A control board with bare solder joints floats 2 mm above a metal plate. If a hard landing pushes it down, nothing may short. Design the insulation between them.

Datum is the board's centre, with axes along its edges. The board is 30.5 square. It stands on four rubber mounts, 4.4 across, at (±12.75, ±12.75), which must rest directly on the plate. Under each, the plate has a 2.2 mm screw hole. Through an opening in the plate, 14 across the board's diagonal and 7 along it, hangs a USB socket, at (-8.8, -8.8). Keep 2.5 mm free from its middle toward the board's centre.

A battery strap lies in a recess of the plate underneath, flush with the surface, and should stay covered. The part must stay put without screws. 12,000 a year.

Insulation is all this has to do, so it is a film: PET, 0.2 mm thick, self-adhesive, which leaves 1.8 mm of the gap free. A steel-rule die cuts it in one stroke.

The outline starts from the board's own 30.5 square, so that every joint has film under it except at the corners. Three corners have notches of 4.9 mm, whose edges pass the rubber mounts at 0.2 mm. The mounts then stand on the plate, not on the film. A hand alone can't lay film to 0.2 mm, so it is laid round three pegs, 4.7 across, whose thinner shanks fit the plate's screw holes. They leave it 0.05 mm of play, which keeps it off the mounts and 2.5 mm from the socket's middle.

The fourth corner has both a mount and the USB socket. One straight bevel clears the two, and passes 2.6 mm from the socket's middle. Joints beyond it would have no film, only the 2 mm gap, and a hard landing could short them, so the film alone doesn't meet the brief there. The board's designer is therefore asked to keep the underside free of bare joints in that corner, 16.5 mm along each edge, and over the three notches. Only the socket's own may be there, as they lie over the opening in the plate. Corners are rounded to 1 mm, which gives them less to peel from.

CAD program (FreeCAD, mm):

```python
"""Insulating sheet."""

import FreeCAD as App
import Part
from FreeCAD import Vector

BOARD_W = 30.5
SHEET_T, SHEET_W, SHEET_NOTCH, SHEET_BEVEL, SHEET_R = 0.2, BOARD_W, 4.9, 16.5, 1  # the bevel clears the USB socket; beyond it the board must have no bare joints but the socket's


def sheet_corners():
    """Notched round three rubber mounts, and bevelled at the fourth corner, where x and y are negative."""
    out, notch, bevel = SHEET_W / 2, SHEET_W / 2 - SHEET_NOTCH, SHEET_BEVEL - SHEET_W / 2
    half = [(bevel, -out), (notch, -out), (notch, -notch), (out, -notch), (out, notch)]
    return [*half, (notch, notch), *((y, x) for x, y in reversed(half))]


points = [Vector(x, y, 0) for x, y in sheet_corners()]
sheet = Part.Face(Part.makePolygon([*points, points[0]])).extrude(Vector(0, 0, SHEET_T))
upright = [e for e in sheet.Edges if abs(e.Vertexes[0].Z - e.Vertexes[-1].Z) > SHEET_T / 2]
sheet = sheet.makeFillet(SHEET_R, upright)

result = sheet
Part.show(result)
```
